- Clamps the outer rings of a thrust bearing stack and carries the ram's rear buffer.
- Datum: top of the stack, z = 0. The outer rings are 62 mm outside and 50 mm inside; the inner rings, 38 mm outside, turn.
- The housing's boss, 88 mm across, ends at z 2. It has six M5 threads, 12 mm deep, on a 76 mm circle.
- A collar on the screw, 34 mm across, turns with it up to z 9.
- The buffer is a ring 64 x 56 x 6 mm. Its seat must lie at z 11.5, and it needs locating sideways.
- The barrel round it has a 90 mm bore.
- Load: up to 30 kN forward from the outer rings if the ram jams on its return.
- Greasy surroundings. 200 a year.

The cover must press on the still rings and touch nothing that turns. Its spigot is therefore a ring from 51 to 61.9 mm, clear of the inner rings, and the 36 mm bore leaves 1 mm round the screw's collar.

The spigot is 2.5 mm long where the bearings lie 2 mm deep. That leaves 0.5 mm under the cover, so the screws' force goes into the bearings and not into the housing's face.

A jam puts 30 kN on six M5 screws: 5 kN each, or about 350 MPa in the thread. The 11 mm body of C45 leaves 5.5 mm under their sunk heads. A recess 64.2 mm wide and 2 mm deep puts the buffer's seat at z 11.5 and centres it.

Everything but the screw holes is turned. The holes are drilled and counterbored, and the part is blackened.

The model, in CadQuery:

```python
"""Bearing cover. Here z = 0 is the underside of its body, 2.5 mm above the top of the bearing stack."""

import cadquery as cq

CLEARANCE = {3: 3.4, 4: 4.5, 5: 5.5, 6: 6.6, 8: 9.0}
COUNTERBORE = {4: 7.5, 5: 9.5, 6: 11.0, 8: 14.0}
HEAD_ROOM = {4: 4.5, 5: 5.5, 6: 6.5, 8: 8.5}  # counterbore depth
LEAD = 0.5  # chamfer of turned edges
HOUSING_BOSS = 88
BEARING_D = 62
BEARING_OUTER = 50
COVER_SPIGOT_H = 2.5
BEARING_COVER_T = 11
BEARING_COVER_BORE = 36
COVER_SCREWS = 76  # bolt circle diameter
BUFFER_POCKET = 64.2
BUFFER_SUNK = 2

spigot = (
    cq.Workplane("XY")
    .circle((BEARING_D - 0.1) / 2)
    .circle((BEARING_OUTER + 1) / 2)
    .extrude(-COVER_SPIGOT_H)
    .faces("<Z")
    .edges()
    .chamfer(LEAD)
)

cover = (
    cq.Workplane("XY")
    .circle(HOUSING_BOSS / 2)
    .extrude(BEARING_COVER_T)
    .edges("%CIRCLE")
    .chamfer(LEAD)
    # buffer pocket
    .faces(">Z")
    .workplane(origin=(0, 0, 0))
    .circle(BUFFER_POCKET / 2)
    .cutBlind(-BUFFER_SUNK)
    .faces(">Z")
    .edges(cq.selectors.RadiusNthSelector(0))
    .chamfer(LEAD)
    # bore
    .faces(">Z")
    .workplane(origin=(0, 0, 0))
    .hole(BEARING_COVER_BORE)
    .edges(cq.selectors.RadiusNthSelector(0))
    .chamfer(LEAD)
    .union(spigot)
    # cover screws
    .faces(">Z")
    .workplane(origin=(0, 0, 0))
    .polarArray(COVER_SCREWS / 2, 0, 360, 6)
    .cboreHole(CLEARANCE[5], COUNTERBORE[5], HEAD_ROOM[5])
)

result = cover
```
